Body of a two-finger air gripper, 1,200 a year, used in oil mist. Datum: centre of the underside; X along finger travel, Y rearward, Z up.
- Cylinder at Z 47: 26 mm spigot 2.5 high, 4 mm dowel at (-26, 12), M4 threads at (±8.5, ±17).
- Guide below: 51 mm tongue seating at Z 4.5, M6 bolts at (0, ±20.5), 4 mm dowels at (±33.75, 18.5).
- Two 6 mm shafts along Y, 55.5 long, at X ±21.5, Z 32.5, with 5 mm necks at Y 16 (right) and -16 (left).
- Levers 8 thick swing up to Z 42 outside the rod; a 20 mm rod descends to Z 19.5; finger lugs 18 wide rise to Z 16.
- Host's M8 screws, front and back: X ±37.5, Z 32.5.
- End covers' M3 screws: Y ±19, Z 7.5 and 39.
- Loads: cylinder 754 N upwards, 540 N per shaft.

The levers, lugs and guide all need room that runs along X, so I extrude the body in that direction. The profile gives an 8.6 mm slot for the levers up to Z 42.5, widening to 20 mm below Z 17 for the lugs, and a 51.4 mm seat for the guide's tongue. Sawn to 94 mm, it then needs only milling and drilling, and anodising protects it.

At 56 mm deep it just covers the shafts. Without its neck, each bears on about 42 mm of aluminium, so 540/(6 x 42) is 2 MPa and no bushes are needed. M5 set screws from below meet the necks.

The cylinder's screws also come from below, through 8 mm holes that stop 12 mm short of the top. That leaves the outside clear for the host's brackets. A 22 mm bore from the top, 30.5 deep, gives the rod 3 mm beyond its lowest point. The M8 threads are 16 mm deep, twice their diameter, as they may carry the whole gripper.

The part in FreeCAD (millimetres):

```python
"""Housing."""

import math
import FreeCAD as App
import Part
from FreeCAD import Vector

HOUSING_Z = 55
PIVOT_Z = 87.5
CYLINDER_Z = 102
PITCH = {3: 0.5, 4: 0.7, 5: 0.8, 6: 1.0, 8: 1.25}
TAP_DRILL = {3: 2.5, 4: 3.3, 5: 4.2, 6: 5.0, 8: 6.8}
CLEARANCE = {3: 3.4, 4: 4.5, 5: 5.5, 6: 6.6}
DRILL_POINT = 140
LEAD_IN = 0.5
EDGE_BREAK = 0.3
PRESS = 0.02
RUNNING = 0.03
PIVOT_X = 21.5
SPIGOT_D = 26
CYL_SCREW = 4
CYL_SCREW_X, CYL_SCREW_Y = 8.5, 17  # 1.5 d from the spigot's seat; with the guide off, a driver reaches them between the lever shafts
CYL_DOWEL = (-26, 12)  # clocks the cylinder on the housing
HOUSING_L, HOUSING_D, HOUSING_R = 94, 56, 1.5
HOUSING_H = CYLINDER_Z - HOUSING_Z
PIVOT_AT = PIVOT_Z - HOUSING_Z
BAND_FROM, BAND_TO, BAND_DEPTH = 7, 24.5, 1
MOUNT_X, MOUNT_THREAD = 37.5, 8  # M8 x 1.25 side mounting
MOUNT_THREAD_L = 16
SEAT_W, SEAT_H = 51.4, 4.5  # takes the guide
LUG_ROOM_W, LUG_ROOM_H = 20, 17
LEVER_ROOM_W, LEVER_ROOM_H, ROOM_R = 8.6, 42.5, 0.5
CYL_CBORE_D, CYL_SCREW_GRIP = 8, 12
LOCK_SCREW = 5
LOCK_Y = 16
LOCK_THREAD_FROM = 17
DOWEL_D = 4
DOWEL_IN = 8
DOWEL_SEAT_L, DOWEL_DRILL, DOWEL_CHIP_ROOM = 5, 3.8, 2
SPIGOT_SEAT_L, ROD_ROOM_D, ROD_ROOM_L = 5.5, 22, 30.5
RIB_W = 13  # the guide's middle rib, which takes its bolts
RAIL_L = 43
RAIL_X = (RIB_W + RAIL_L) / 2
GUIDE_BOLT = 6
GUIDE_BOLT_Y = 20.5
GUIDE_THREAD_L = 15
RAIL_SCREW_PITCH = 11.5
RAIL_SCREW_Y = 18.5
SHAFT_D = 6
COVER_SCREW_Y, COVER_SCREW_Z = 19, (62.5, 94)
COVER_SCREW = 3
COVER_THREAD_L = 7
SIDES = (1, -1)
CYL_SCREWS = [(i * CYL_SCREW_X, j * CYL_SCREW_Y) for j in SIDES for i in (j, -j)]
GUIDE_BOLTS = [(0, j * GUIDE_BOLT_Y) for j in SIDES]
DOWELS = [(i * (RAIL_X + RAIL_SCREW_PITCH / 2), RAIL_SCREW_Y) for i in SIDES]
LOCK_SCREWS = [(i * PIVOT_X, i * LOCK_Y) for i in SIDES]


def point_length(d):
    return d / 2 / math.tan(math.radians(DRILL_POINT / 2))


def drill_depth(thread, length):
    """A blind hole is drilled three pitches deeper than its thread."""
    return length + 3 * PITCH[thread]


def bore(at, into, *steps, mouth=0.0, point=False):
    """The room of a stepped hole. Each step is a diameter and the depth at which it ends."""
    first, (last, end) = steps[0][0], steps[-1]
    outline, depth = [(0, 0)], mouth
    if mouth:
        outline.append((first / 2 + mouth, 0))
    for d, to in steps:
        outline += [(d / 2, depth), (d / 2, to)]
        depth = to
    tip = end + point_length(last) if point else end
    outline += [(0, tip), (0, 0)]
    profile = Part.Face(Part.makePolygon([Vector(r, 0, z) for r, z in outline]))
    room = profile.revolve(Vector(0, 0, 0), Vector(0, 0, 1), 360)
    room.Placement = App.Placement(Vector(*at), App.Rotation(Vector(0, 0, 1), Vector(*into)))
    return room


def tapped(at, into, thread, length):
    """The room of a blind tapped hole."""
    return bore(at, into, (thread, length), (TAP_DRILL[thread], drill_depth(thread, length)), point=True)


def dowel_hole(at, into, fit, length):
    """The room of a blind reamed hole, by fit wider than its dowel."""
    return bore(at, into, (DOWEL_D + fit, length), (DOWEL_DRILL, length + DOWEL_CHIP_ROOM), mouth=EDGE_BREAK, point=True)


def make_housing_body():
    side = HOUSING_D / 2
    half = [
        (LEVER_ROOM_W / 2, LEVER_ROOM_H), (LEVER_ROOM_W / 2, LUG_ROOM_H), (LUG_ROOM_W / 2, LUG_ROOM_H),
        (LUG_ROOM_W / 2, SEAT_H), (SEAT_W / 2, SEAT_H), (SEAT_W / 2, 0), (side, 0),
        (side, BAND_FROM), (side - BAND_DEPTH, BAND_FROM + BAND_DEPTH),
        (side - BAND_DEPTH, BAND_TO - BAND_DEPTH), (side, BAND_TO), (side, HOUSING_H),
    ]
    outline = half + [(-y, z) for y, z in half[::-1]] + half[:1]
    profile = Part.Face(Part.makePolygon([Vector(-HOUSING_L / 2, y, z) for y, z in outline]))
    body = profile.extrude(Vector(HOUSING_L, 0, 0))

    def long_edges(wanted):
        return [
            e for e in body.Edges
            if abs(e.CenterOfMass.x) < 0.01 and wanted(abs(e.CenterOfMass.y), e.CenterOfMass.z)
        ]

    body = body.makeFillet(HOUSING_R, long_edges(lambda y, z: z > HOUSING_H - 0.01))
    body = body.makeFillet(ROOM_R, long_edges(lambda y, z: y < LUG_ROOM_W / 2 + 0.01 and SEAT_H + 0.01 < z < HOUSING_H - 0.01))
    body = body.makeFillet(ROOM_R, long_edges(lambda y, z: y > SEAT_W / 2 + 1 and z < 1))
    return body


up = (0, 0, 1)
housing = make_housing_body()
# Cylinder spigot, dowel and screws
housing = housing.cut(bore((0, 0, HOUSING_H), (0, 0, -1), (SPIGOT_D, SPIGOT_SEAT_L), (ROD_ROOM_D, ROD_ROOM_L), mouth=LEAD_IN))
housing = housing.cut(dowel_hole((*CYL_DOWEL, HOUSING_H), (0, 0, -1), RUNNING, DOWEL_SEAT_L))
for x, y in CYL_SCREWS:
    housing = housing.cut(bore((x, y, 0), up, (CYL_CBORE_D, HOUSING_H - CYL_SCREW_GRIP), (CLEARANCE[CYL_SCREW], HOUSING_H)))
# Lever shafts and their set screws
for x, y in LOCK_SCREWS:
    for j in SIDES:
        housing = housing.cut(bore((x, j * HOUSING_D / 2, PIVOT_AT), (0, -j, 0), (SHAFT_D, HOUSING_D / 2), mouth=EDGE_BREAK))
    housing = housing.cut(bore((x, y, 0), up, (CLEARANCE[LOCK_SCREW], LOCK_THREAD_FROM), (LOCK_SCREW, PIVOT_AT)))
# Guide bolts and dowels
for x, y in GUIDE_BOLTS:
    housing = housing.cut(tapped((x, y, SEAT_H), up, GUIDE_BOLT, GUIDE_THREAD_L))
for x, y in DOWELS:
    housing = housing.cut(dowel_hole((x, y, SEAT_H), up, -PRESS, DOWEL_IN))
# Mounting holes front and back, cover screws at both ends
for i in SIDES:
    for j in SIDES:
        housing = housing.cut(tapped((i * MOUNT_X, j * HOUSING_D / 2, PIVOT_AT), (0, -j, 0), MOUNT_THREAD, MOUNT_THREAD_L))
        for z in COVER_SCREW_Z:
            housing = housing.cut(tapped((i * HOUSING_L / 2, j * COVER_SCREW_Y, z - HOUSING_Z), (-i, 0, 0), COVER_SCREW, COVER_THREAD_L))

result = housing.removeSplitter()
Part.show(result)
```
